This circuit board plugs onto an Uno R3 control board and gives a desktop robot arm six control knobs, six three-pin servo outputs and a 5 V, 5 A input by barrel jack or two-way screw terminal. From the Uno's corner, USB end at x = 0, its pins enter sockets at y = 2.54 mm (8 from x = 27.94, 6 from 50.8) and y = 50.8 (10 from 18.8, 8 from 45.72), at 2.54 mm pitch; its underside sits 11 mm above the Uno, whose 10.6 mm high USB socket reaches x = 9.9 at y = 32 to 44 and whose jack, 11 mm high at its mouth but 10.4 mm from x = 0.2 on, reaches x = 11.2 at y = 3 to 12. The potentiometers have 16.4 mm cans, three legs 5 mm apart and 14.6 mm knobs, servo plugs are 2.5 × 7.8 mm, and 300 boards are needed a year for indoor use.

Six knobs have to be reachable on a board only 53 mm wide. I set the potentiometers on edge in two rows of three, shafts pointing out over the long sides. At 18.5 mm pitch, 3.9 mm stays free between knobs for fingertips. Their legs go in at y = 8.0 and 45.4 mm, which leaves the middle for the servo outputs. These stand 7.62 mm apart, so 5 mm is free between plugs.

The board is 1.6 mm FR4, etched as two layers and routed to the Uno's outline, but starting at x = 4 mm.

The Uno's jack comes within 0.6 mm of the underside and its USB socket within 0.4 mm, so no solder tail may stand over either. The nearest potentiometer leg and the terminal's pins are therefore at x = 12.

Header pins get 1.0 mm holes, potentiometer and terminal legs 1.3 mm, and the supply jack's flat pins 1 × 3 mm slots. Two 3.2 mm holes match the Uno's at the nose, and six more 1.0 mm holes lie over its programming header.

The model, in build123d:

```python
"""Shield."""

from build123d import *

PITCH = 2.54
PIN_HOLE = 1.0
BOARD_THICK = 1.6
UNO_LENGTH, UNO_WIDTH, BOARD_CORNER = 68.58, 53.34, 0.8
UNO_NOSE = [(66.04, 0), (66.04, 2.54), (UNO_LENGTH, 5.08), (UNO_LENGTH, 37.85), (66.04, 40.39), (66.04, 51.82), (64.52, UNO_WIDTH)]
NOSE_HOLES = [(66.04, 7.62), (66.04, 35.56)]
MOUNT_HOLE_D = 3.2
STRIPS = {"power": (27.94, 2.54, 8), "analogue": (50.8, 2.54, 6), "low": (45.72, 50.8, 8), "high": (18.8, 50.8, 10)}  # first pin and pin count
ICSP_AT = (64.9, 27.94)
SHIELD_BACK = 4
CHANNELS = 6
HEADER_X, HEADER_Y, HEADER_PITCH = 19.6, 22.6, 3 * PITCH
JACK_AT, JACK_PINS, JACK_SLOT = (14, 19.5), [(0, 0, 0), (-6, 0, 0), (-3, -4.7, 90)], (1, 3)  # DC-005
TERMINAL_AT, TERMINAL_PITCH, LEG_HOLE = (12, 32.5), 5, 1.3
POT_X = 17
POT_PITCH = 18.5
POT_INSET = 13.6
CAN_DEPTH = 5.3
LEG_PITCH = 5
LEG_THICK = 0.4
MID_Y = UNO_WIDTH / 2
STRIP_PINS = {name: [(x + k * PITCH, y) for k in range(count)] for name, (x, y, count) in STRIPS.items()}
HEADERS = [(HEADER_X + k * HEADER_PITCH, HEADER_Y) for k in range(CHANNELS)]
HEADER_PINS = [(x, y + k * PITCH) for x, y in HEADERS for k in (-1, 0, 1)]
ICSP_PINS = [(ICSP_AT[0] + i * PITCH / 2, ICSP_AT[1] + k * PITCH) for i in (-1, 1) for k in (-1, 0, 1)]
POTS = [(POT_X + k * POT_PITCH, way) for way in (-1, 1) for k in range(CHANNELS // 2)]  # x, and the side that the shaft points to
LEG_INSET = POT_INSET + CAN_DEPTH - LEG_THICK / 2
POT_LEGS = [(x + k * LEG_PITCH, MID_Y + way * LEG_INSET) for x, way in POTS for k in (-1, 0, 1)]
TERMINAL_PINS = [(TERMINAL_AT[0], TERMINAL_AT[1] + k * TERMINAL_PITCH / 2) for k in (-1, 1)]


def board_outline(back):
    """The Uno R3's outline, from its nose back to that x."""
    with BuildSketch() as s:
        Polygon((back, 0), *UNO_NOSE, (back, UNO_WIDTH), align=None)
        fillet(s.vertices(), BOARD_CORNER)
    return s.sketch


with BuildPart() as p:
    with BuildSketch():
        add(board_outline(SHIELD_BACK))
        with Locations(*NOSE_HOLES):
            Circle(MOUNT_HOLE_D / 2, mode=Mode.SUBTRACT)
        with Locations(*sum(STRIP_PINS.values(), []), *HEADER_PINS, *ICSP_PINS):
            Circle(PIN_HOLE / 2, mode=Mode.SUBTRACT)
        with Locations(*POT_LEGS, *TERMINAL_PINS):
            Circle(LEG_HOLE / 2, mode=Mode.SUBTRACT)
        with Locations(*[Pos(JACK_AT[0] + x, JACK_AT[1] + y) * Rot(0, 0, turn + 90) for x, y, turn in JACK_PINS]):
            SlotOverall(JACK_SLOT[1], JACK_SLOT[0], mode=Mode.SUBTRACT)
    extrude(amount=BOARD_THICK)

result = p.part
```
